A portable launch rail stands on two folding front legs. Each leg turns on an M10 bolt that screws into a steel lug on the rail. This part fills the gap between the lug and the fixed half of a toothed locking joint.

- Datum: the pivot axis, at the lug's outer face.
- The lug is mild steel; two of its edges lie 15 mm from the axis.
- The locking plate's back is 20.1 mm from the lug. The plate is 27 mm across with a 10.5 mm bore.
- The M10 bolt passes through and may clamp with 20 kN.
- The leg's middle is 42 mm from the lug and carries up to 300 N, either way.
- A splayed leg can also twist the joint with up to 160 N·m.
- The part must not turn on the lug or under the plate.
- Outdoor use, rain and mud.
- 120 a year.

Nothing may turn at either end, so the spacer is welded to both lug and locking plate. That settles the material: S235, like the lug, turned from bar and zinc plated after welding.

The length is 20.12 mm, the whole gap. The 10.5 mm bore matches the plate and clears the bolt.

The outside is 20 mm. It leaves 5 mm to the lug's nearest edges and 3.5 mm of the plate's rim, which is room for a fillet at both ends. The ring's area is 228 mm², so 20 kN of clamping gives 88 MPa. The leg's 300 N at 42 mm is 12.6 N·m; on 726 mm³ that adds 17 MPa. The twist of 160 N·m makes 110 MPa of shear on 1,451 mm³. Together they come to about 220 MPa, just under the 225 MPa yield of S235 in 20 mm bar.

Small 0.3 mm chamfers break the outer edges.

CAD program (build123d, mm):

```python
"""Leg spacer. Welded to its lug; it carries one of the two serrated plates that lock the leg."""

from build123d import *

T_WEDGE = 15.88
WEDGE_Y = 56
LEG_Y = 104
LEG_HOLE = 10.5
ROSETTE_T = 6
LOW = (Align.CENTER, Align.CENTER, Align.MIN)
CUT = Mode.SUBTRACT
d = 20
bore = LEG_HOLE
length = LEG_Y - 2 * ROSETTE_T - WEDGE_Y - T_WEDGE

with BuildPart() as part:
    Cylinder(d / 2, length, align=LOW)
    chamfer(edges().filter_by(GeomType.CIRCLE), 0.3)
    Cylinder(bore / 2, length, align=LOW, mode=CUT)

result = part.part
```
